Two joints of a robot arm need hard end stops. One part per joint hangs under the upper link and meets a fixed bolt on the lower link at each end of the swing. One design for both is wanted.

Angles are from the arm's centre line at mid-swing, radii from the joint's axis.

- Gap between the links: 28 mm
- Bolts: 13 mm across, 12 mm high. Shoulder: radius 73 mm at ±152.8°. Elbow: radius 62 mm at ±171.8°
- Contact at ±131.5° and ±146.5°
- Gear rings in the gap: 112 mm across at the shoulder, 95 mm at the elbow
- A urethane pad, 16 x 16 x 6 mm, is bonded to each side
- Drive torque against the stop: 137 N m at the shoulder, 56 N m at the elbow
- 1,200 a year

At contact, the shoulder's bolt stands 73 × sin 21.3° = 26.5 mm off the arm's centre line. The elbow's gives 62 × sin 25.3° = 26.5 mm too. Less the bolt's radius of 6.5 and the pad's 6 mm, half the block is 14 mm. So one block, 28 mm wide, serves both joints.

It is 16 mm long, as the pad, which lets it sit just outside either gear ring. At 27 mm high it clears the lower link by 1 mm.

The shoulder's bolt meets the pad 73 × cos 21.3° = 68 mm along the arm, so it pushes with 137 / 0.068 = 2.0 kN. Two M5 screws, with about 8 kN of preload each, hold 2.4 kN by friction at 0.15, and a 6 mm dowel between them backs that up. Their heads are sunk 8 mm from below.

The block is milled from C45 flat bar, because a blow must not dent the dowel's hole, and zinc-plated.

The part in build123d (millimetres):

```python
"""Stop block, as it hangs: z = 0 is its top face, against the upper link, and x runs outward along the arm.

The origin is the middle of that face. The joint's axis lies at x = -66 at the shoulder and at x = -58 at the elbow.
"""

from collections import namedtuple
from build123d import *

GEAR_GAP = 28
SLIP = 0.03
TIGHT = 0.01
LEAD_IN = 0.5
STOP_DOWEL = (6, 20)
STOP_L, STOP_W, STOP_H = 16, 28, GEAR_GAP - 1
STOP_SCREW_Y = 7.5
C_MOUNT = 25.4
UP = (0, 0, 1)
DOWN = (0, 0, -1)
HANG = (Align.CENTER, Align.CENTER, Align.MAX)
PITCH = {3: 0.5, 4: 0.7, 5: 0.8, 6: 1, 8: 1.25, 12: 1, 15: 1, 17: 1, 25: 1.5, 26: 1, C_MOUNT: C_MOUNT / 32}
CLEAR, SUNK = {3: 3.4, 4: 4.5, 5: 5.5, 10: 11}, {3: 6.5, 4: 8, 5: 10}
Holes = namedtuple("Holes", "kind d depth along points")


def stop_screws(x, z):
    return [(x, y, z) for y in (-STOP_SCREW_Y, STOP_SCREW_Y)]


def dowel_holes(dowel, along, points, spare=0):
    """Half the dowel is pressed home in a hole that is reamed under size; the other piece's is over size, with depth to spare."""
    return Holes("reamed", dowel[0] + (SLIP if spare else -TIGHT), dowel[1] / 2 + spare, along, points)


STOP_HOLES = {
    "screws": Holes("through", CLEAR[5], STOP_H, UP, stop_screws(0, -STOP_H)),
    "screw heads": Holes("sunk", SUNK[5], 8, UP, stop_screws(0, -STOP_H)),
    "dowel": dowel_holes(STOP_DOWEL, DOWN, [(0, 0, 0)]),
}


def aim(point, along, back=0.0):
    """The place of a screw or drill whose -z points along the hole, so far back from its mouth."""
    return Plane(Vector(point) - Vector(along) * back, z_dir=-Vector(along)).location


def drilled_depth(holes):
    """A blind thread or reamed hole is drilled on past its end."""
    return holes.depth + {"tapped": 3 * PITCH.get(holes.d, 0), "reamed": 1.5}.get(holes.kind, 0)


def drilled_size(holes):
    reaming = (0.1 if holes.d < 5 else 0.2) * (holes.kind == "reamed")
    return round(holes.d - (PITCH[holes.d] if "tapped" in holes.kind else reaming), 1)


def drillings(*rows):
    """What these rows of holes take out of a piece."""
    cuts = []
    for holes in rows:
        with BuildPart() as cut:
            Cylinder(holes.d / 2, holes.depth, align=HANG)
            if holes.kind in ("tapped", "reamed"):
                Cylinder(drilled_size(holes) / 2, drilled_depth(holes), align=HANG)
            if holes.kind in ("seat", "opening"):
                Cone(holes.d / 2, holes.d / 2 + LEAD_IN, LEAD_IN, align=HANG)
        cuts += [aim(point, holes.along) * cut.part for point in holes.points]
    return cuts


with BuildPart() as block:
    with BuildSketch():
        RectangleRounded(STOP_L, STOP_W, 1)
    extrude(amount=-STOP_H)
    add(drillings(*STOP_HOLES.values()), mode=Mode.SUBTRACT)

result = block.part
```
